A dry tube is needed for sonar electronics inside a flooded bay, at 600 m (6.0 MPa outside). 12 a year.

- Contents: a card stack 121 across and 540 long, giving off up to 130 W. Its cold plates are wedged against the tube's inside. It is carried by the front cap, and needs about 60 more at its rear for plugs and a turn of each lead.
- Two end caps, each with a collar 38 long. From the shoulder, the first 16 are 129.9 across and take the screws; the rest is 127.4 and has two O-rings.
- The tube slides from the rear through 140.8 holes in two 12 mm ribs.
- The caps pass the sea's end load into the tube.

The ribs' holes set the outside at 140 mm and the stack sets the inside. Tube of 140 x 8 in 6061-T6 has a 124 mm bore, which leaves 1.5 mm round the stack for the wedges to take up. Aluminium also leads the heat straight into the sea.

Length adds up from the front: 38 for a collar, 540 for the stack, 64 for leads and 38 for the other collar make 680 mm.

The ends are bored on the lathe to 127.5 mm for the O-rings. The first 16.5 mm is opened to 130 mm and a ramp follows, so the rings pass the screw holes without touching them. Four countersunk M5 screws hold each cap.

These bores, not the plain wall, set the thickness. The mouth leaves 5 mm, where the hoop stress is at most 6.0 x 70 / 5 = 84 MPa. There 92 kN of end load also presses with 49 MPa. Both are far below the 240 MPa yield. Nor does the plain wall buckle: even without the caps' support, elastic buckling would take about 2 x 69,000 / 0.89 x (8 / 132)³ = 34.5 MPa of outside pressure, against 6.0. The wall would yield before that, at about 240 x 8 / 70 = 27 MPa.

CAD program (CadQuery, mm):

```python
"""Sonar housing."""

import math
import cadquery as cq

CLEAR = {2.5: 2.9, 3: 3.4, 4: 4.5, 5: 5.5, 6: 6.6, 8: 9, 10: 11}
COUNTERSUNK = 2.24  # ISO 10642 head, in diameters
COLLAR_L = 38
COLLAR_SCREW_Z = 11
SCREW_STEP, SCREW_LAND = 1.25, 16  # a collar's screws sit on a wider land, so that its O-rings pass clear of their holes
LEAD = 2  # lead-ins for O-rings, at 30 degrees
LEAD_R = LEAD * math.tan(math.radians(30))
RAMP_Z, RAMP = SCREW_LAND + 0.5, SCREW_STEP / math.tan(math.radians(30))  # from the screws' land down to the seal bore
DIAGONALS = (45, 135, 225, 315)
SUNK = 0.3  # countersunk heads lie this far under the skin
BOTTLE_D = 140
BOTTLE_WALL = 8
BOTTLE_L = 680
BOTTLE_SEAL_R = 63.75


def polar(r, angle):
    return r * math.cos(math.radians(angle)), r * math.sin(math.radians(angle))


def radial(angle, r=0, z=0):
    """On a round piece: z points outward, x along the piece's axis."""
    return cq.Plane(origin=(*polar(r, angle), z), xDir=(0, 0, 1), normal=(*polar(1, angle), 0))


def countersunk(body, plane, points, d, depth, above=1):
    """Seats and clearance holes of ISO 10642 screws whose tops lie at the points of the plane."""
    return (
        body.copyWorkplane(cq.Workplane(plane).workplane(offset=above))
        .pushPoints(points)
        .cskHole(CLEAR[d], COUNTERSUNK * d + 2 * above, 90, depth + above)
    )


def collar_mouth(r, depth, bore_r):
    """What takes a cap's collar: the O-rings pass the screws' holes loose, and a ramp beyond them leads into the seal bore."""
    return [(r + SCREW_STEP + LEAD_R / 2, 0), (r + SCREW_STEP, LEAD / 2), (r + SCREW_STEP, RAMP_Z), (r, RAMP_Z + RAMP), (r, depth), (bore_r, depth)]


def mirrored(points, z=0):
    """The same profile, mirrored: it reaches from z toward -z."""
    return [(r, z - h) for r, h in points[::-1]]


def tube_inside(length, bore_r, seal_r, depth):
    mouth = collar_mouth(seal_r, depth, bore_r)
    return [*mouth, *mirrored(mouth, length)]


inside = tube_inside(BOTTLE_L, BOTTLE_D / 2 - BOTTLE_WALL, BOTTLE_SEAL_R, COLLAR_L + 2)
tube = (
    cq.Workplane("XZ")
    .polyline([(BOTTLE_D / 2, 0), (BOTTLE_D / 2, BOTTLE_L), *inside[::-1]])
    .close()
    .revolve(360, (0, 0, 0), (0, 1, 0))
)
screws = [(COLLAR_SCREW_Z, 0), (BOTTLE_L - COLLAR_SCREW_Z, 0)]
for angle in DIAGONALS:
    tube = countersunk(tube, radial(angle, BOTTLE_D / 2 - SUNK), screws, 5, 8)

result = tube
```
